Two 150 mm video antennas, 10 g each, screw on at the tail of a quadcopter. Design what holds their jacks, with the antennas leaning back and at least 50 degrees apart.

Datum is midway between the two tail columns, at floor level, y rearwards. The columns are 5.5 mm across at x = ±14.25. Your piece can hold them only between heights 21.6, where it rests on a tray, and 30, where the top plate closes it in. That plate is 2.5 mm thick and ends at y = 4.

Each jack has an 8 mm hexagon 4 mm thick, then 11.5 mm of 1/4-36 thread, 6.35 across, with a 2 mm nut. The antenna's plug needs 5.54 mm of thread beyond the nut. Crews tighten antennas by hand, about 0.5 N m, and can't reach the hexagon to hold it. Thin leads come up to the jacks from the front and below. 400 a year.

The jack's thread sets the wall it passes through: 11.5 less 2 for the nut and 5.54 for the plug leaves 3.96 mm at most. I make the seat 3.7. That alone would be thin for a nylon shoulder, so the wall is 7.5 mm thick and the hexagon is sunk into it. The pocket, 8.2 mm across flats, also stops the jack turning when an antenna is tightened.

The piece is a hood in PA12, printed upright on its sleeves. Two sleeves bored 5.7 mm fill the 8.4 mm between tray and top plate, so it is trapped without screws. From them the hood rises rearwards, at 43 degrees from level, past the end of the plate. Each shoulder slopes 29.5 degrees, which sets the antennas 59 degrees apart, with their seats 26 mm apart. The hood is hollow and open to the front, so the leads reach the jacks from inside, and a 1.6 mm skin closes the back.

CAD program (CadQuery, mm):

```python
"""SMA mount. A hood that leans back from two sleeves on the tail columns, with an SMA seat in each shoulder.

The origin lies 122 mm ahead of the brief's datum and 5.65 mm below it; y points rearwards and z up.
"""

from math import cos, radians, sin, tan
import cadquery as cq

PLATE_T = 2.5
BRACE_T = 4
COLUMN_D, COLUMN_L = 5.5, 30
BUTTON_H = 1.65
DECK_Z = BUTTON_H + BRACE_T  # floor level, on which the columns stand
TOP_Z = DECK_Z + COLUMN_L
ROOF_Z = TOP_Z + PLATE_T
PLAY = 0.2
EDGE_BREAK = 0.3
SLEEVE_BORE = COLUMN_D + PLAY  # a push fit
TAIL_COLUMN = (14.25, 122)
SLEEVE_D = 8
TAIL_SPLIT_Z = DECK_Z + 21.6  # the sleeves rest on the tray here
TAIL_HALF_W, TAIL_WALL_Y, PILLAR_TAPER = 16.5, 134, 9
ANTENNA_LEAN, ANTENNA_SPREAD = 43, 29.5
ARCH_AT, SEAT_X = (0, 134.5, ROOF_Z + 3), 13
ARCH_CROWN_W, ARCH_WALL, ARCH_LEG, ARCH_INNER_R = 13, 7.5, 2.5, 15
ARCH_FRONT, ARCH_BACK, ARCH_SKIN, ARCH_DEPTH, ARCH_BEVEL = 5.8, 6.2, 1.6, 32, 0.8
ARCH_LIP_Y = 128  # where the hood's back ends
SMA_HOLE = 6.5
SMA_AF = 8
SEAT_T = 3.7  # between the nut and the jack's hexagon, which is keyed in the rest of the wall; leaves the 5.54 of MIL-STD-348 free for a plug
JACK_THREAD_L = 11.5


def rounded(corners, r):
    """The face inside a ring of corners (x, y), with its topmost corners rounded."""
    return cq.Sketch().polygon([*corners, corners[0]]).vertices(">Y").fillet(r).reset()


def both_sides(half):
    return [*half, *[(-x, y) for x, y in reversed(half) if x]]


ARCH = cq.Plane(ARCH_AT, xDir=(1, 0, 0), normal=(0, -sin(radians(ANTENNA_LEAN)), cos(radians(ANTENNA_LEAN))))
SEATS = [
    cq.Location(ARCH)
    * cq.Location((side * SEAT_X, 0, 0))
    * cq.Location((0, 0, 0), (1, 0, 0), -90)
    * cq.Location((0, 0, 0), (0, 1, 0), side * ANTENNA_SPREAD)
    for side in (1, -1)
]


def sleeve_bore(height):
    """A bore that pushes over a column, with a lead-in at the lower end."""
    r = SLEEVE_BORE / 2
    return (
        cq.Workplane("XZ")
        .polyline([(0, 0), (r + EDGE_BREAK, 0), (r, EDGE_BREAK), (r, height), (0, height)])
        .close()
        .revolve(360, (0, 0, 0), (0, 1, 0))
    )


def tail_pillar(height):
    """A tail sleeve, faired into the wall behind it."""
    (tail_x, tail_y), lean = TAIL_COLUMN, radians(PILLAR_TAPER)
    fairing = (
        cq.Workplane("XY", origin=(0, 0, TAIL_SPLIT_Z))
        .polyline([(tail_x, tail_y), (tail_x + SLEEVE_D / 2 * cos(lean), tail_y + SLEEVE_D / 2 * sin(lean)),
                   (TAIL_HALF_W, TAIL_WALL_Y), (TAIL_HALF_W - ARCH_LEG, TAIL_WALL_Y)])
        .close()
        .extrude(height)
    )
    return (
        cq.Workplane("XY", origin=(tail_x, tail_y, TAIL_SPLIT_Z))
        .circle(SLEEVE_D / 2)
        .extrude(height)
        .union(fairing)
    )


def hood_hollow():
    """The outline of the room under the hood, in the hood's plane."""
    slope, inner = tan(radians(ANTENNA_SPREAD)), TAIL_COLUMN[0] - SLEEVE_D / 2
    drop = ARCH_WALL / cos(radians(ANTENNA_SPREAD))
    return rounded(
        both_sides([(inner, -ARCH_DEPTH), (inner, (SEAT_X - inner) * slope - drop), (0, SEAT_X * slope - drop)]),
        ARCH_INNER_R,
    )


def jack_pocket():
    """The room under a seat that grips the flats of the jack's hexagon."""
    return (
        cq.Workplane("XY", origin=(0, 0, -SEAT_T))
        .polygon(6, (SMA_AF + PLAY) / cos(radians(30)))
        .extrude(-JACK_THREAD_L)
    )


(tail_x, tail_y), slope = TAIL_COLUMN, tan(radians(ANTENNA_SPREAD))
inner = tail_x - SLEEVE_D / 2
sleeve_l = TOP_Z - TAIL_SPLIT_Z

hood = rounded(
    both_sides([(TAIL_HALF_W, -ARCH_DEPTH), (TAIL_HALF_W, (SEAT_X - TAIL_HALF_W) * slope),
                (ARCH_CROWN_W / 2, (SEAT_X - ARCH_CROWN_W / 2) * slope)]),
    3,
)
part = (
    cq.Workplane(ARCH)
    .workplane(offset=-ARCH_BACK)
    .placeSketch(hood)
    .extrude(ARCH_BACK + ARCH_FRONT)
    .faces(cq.selectors.DirectionMinMaxSelector(ARCH.zDir, True))
    .edges()
    .chamfer(ARCH_BEVEL)
)
part = part.intersect(
    cq.Workplane("XY", origin=(0, tail_y, TAIL_SPLIT_Z))
    .box(3 * TAIL_HALF_W, COLUMN_L, COLUMN_L, centered=(True, False, False))
)
part = part.cut(
    cq.Workplane("XY", origin=(0, tail_y, TOP_Z))
    .box(3 * TAIL_HALF_W, SLEEVE_D + 2 * EDGE_BREAK, COLUMN_L, centered=(True, True, False))
)

pillar = tail_pillar(sleeve_l)
part = part.union(pillar).union(pillar.mirror("YZ"))

part = part.cut(
    cq.Workplane(ARCH)
    .workplane(offset=ARCH_SKIN - ARCH_BACK)
    .placeSketch(hood_hollow())
    .extrude(ARCH_BACK + ARCH_FRONT)
)
part = part.cut(
    cq.Workplane("XY", origin=(0, ARCH_LIP_Y - SLEEVE_D, TAIL_SPLIT_Z))
    .box(2 * inner, SLEEVE_D, ARCH_SKIN, centered=(True, False, False))
)

pocket = jack_pocket().val()
sma_hole = cq.Workplane("XY").circle(SMA_HOLE / 2).extrude(-SEAT_T).val()
for seat in SEATS:
    part = part.cut(cq.Workplane(obj=pocket.moved(seat)))
    part = part.cut(cq.Workplane(obj=sma_hole.moved(seat)))

for side in (1, -1):
    part = part.cut(sleeve_bore(sleeve_l).translate((side * tail_x, tail_y, TAIL_SPLIT_Z)))

result = part
```
